Ashing needs fresh air, set by hand at the furnace door. This part sits inside the hollow door, covers or frees the air hole, and stays where it is put.

Datum: middle of the door's lower front edge.

- Air hole: 12 mm, central, at height 55, in a flat face 22 mm behind the datum. That face may be set 1 mm nearer or farther.
- Door skin: its inner face lies 1 mm behind the datum, the pan's floor 1 mm above it.
- Knob: its M4 stud comes through the skin at height 33, takes a nut, and slides from 9 mm left (shut) to 9 mm right (open).
- Wedge-shaped scale opening in the skin: 20 mm wide, central, heights 46 to 53.5. Keep it clear.
- Cooling intakes in the floor start 38 mm to each side.

Open, it must pass 100 mm²; shut, it must overlap the hole by 5 mm. The knob should need 2 to 5 N. Yearly number: 1,500.

Friction has to hold the setting, so I make shutter and spring one piece: a leaf of 0.5 mm stainless 301, folded to span the 21 mm between skin and air hole. Each bend is left 5° more open than it sits. The leaf then presses on both faces with an estimated 7 to 8.5 N, still to be tested, wherever the rear face is set. With friction of 0.2 the knob needs about 2 x 8 x 0.2 = 3 N.

The rear blade has a 12 mm hole, 9 mm left of the stud. It meets the air hole at the open end, for 113 mm². Shut, the holes are 18 mm apart, with 6 mm of metal between their edges.

A 10 mm web rests on the pan's floor and stops the leaf from turning about the stud. At 50 mm wide, it stays 4 mm clear of the intakes. The front leaf has a 40 x 10 mm window: 20 for the scale, 18 for travel and 1 at each end.

It is cut by laser and bent to 2 mm inner radii, since hard strip cracks in tight bends.

The model, in build123d:

```python
"""Shutter. A soft leaf spring between skin and tray (the sheet with the air hole): its blade lies flat over the inlet, and its friction keeps the setting.

Drawn as it sits in the door. To press, it must be made with each of its three bends 5 degrees more open than drawn.
The origin lies on the stud's axis, in the plane of the door's front face, 33 above the datum; x points right, y to the rear, z up.
The door's heights in the constants count from the bench, where the datum is at 190.
"""

from build123d import *

SHEET = 1
DOOR_BOTTOM = 190
TRAY_Y = 23
HANDLE_Z = 236
SLIDER_Z = 223
SLIDER_TRAVEL = 18
INLET_Z = 245
INLET_D = 12
SHUTTER_T, SHUTTER_W, SHUTTER_WEB, SHUTTER_BLADE = 0.5, 50, 10, 24
Y = Vector(0, 1, 0)
Z = Vector(0, 0, 1)
CUT = Mode.SUBTRACT


def facing(way, *points):
    """Places whose z axis points along way."""
    return [Plane(p, z_dir=way).location for p in points]


def front(y):
    return Plane.XZ.offset(-y)


def folded(plane, outline, span, t=SHEET, r=None):
    """Sheet that lies left of the outline, bent to an inner radius r, over a span along the plane's axis."""
    r, points = r or t, [Vector(p) for p in outline]
    ways = [(b - a).normalized() for a, b in zip(points, points[1:])]
    turns = list(zip(ways[:1] + ways, ways + ways[-1:]))
    inner = [p + Z.cross(a + b) * (t / (1 + a.dot(b))) for p, (a, b) in zip(points, turns)]
    start, end = (s * sum(plane.z_dir) for s in span)
    with BuildPart() as strip:
        with BuildSketch(plane.offset(start)) as section:
            Polygon(*points, *inner[::-1], align=None)
            for p, q, (a, b) in list(zip(points, inner, turns))[1:-1]:
                for corner, radius in zip((p, q), (r + t, r) if a.cross(b).Z > 0 else (r, r + t)):
                    fillet(section.vertices().sort_by_distance(corner)[0], radius)
        extrude(amount=end - start)
    return strip.part


def holes(places, d, depth=10):
    with Locations(*places):
        Cylinder(d / 2, depth, mode=CUT)


floor, rear, inlet_z = DOOR_BOTTOM + SHEET - SLIDER_Z, TRAY_Y - SHEET, INLET_Z - SLIDER_Z
low, high = inlet_z - SHUTTER_BLADE / 2, inlet_z + SHUTTER_BLADE / 2
with BuildPart() as shutter:
    add(folded(Plane.YZ, [(SHEET, high), (SHEET, floor), (SHEET + SHUTTER_WEB, floor), (rear, low), (rear, high)], (-SHUTTER_W / 2, SHUTTER_W / 2), SHUTTER_T, 4 * SHUTTER_T))
    holes(facing(Y, (0, SHEET, 0)), 4.2)
    holes(facing(Y, (-SLIDER_TRAVEL / 2, rear, inlet_z)), INLET_D)
    with BuildSketch(front(SHEET)), Locations((0, HANDLE_Z + 4 - SLIDER_Z)):  # leaves the skin's wedge open
        RectangleRounded(40, 10, 1)
    extrude(amount=-SHUTTER_T, mode=CUT)

result = shutter.part
```
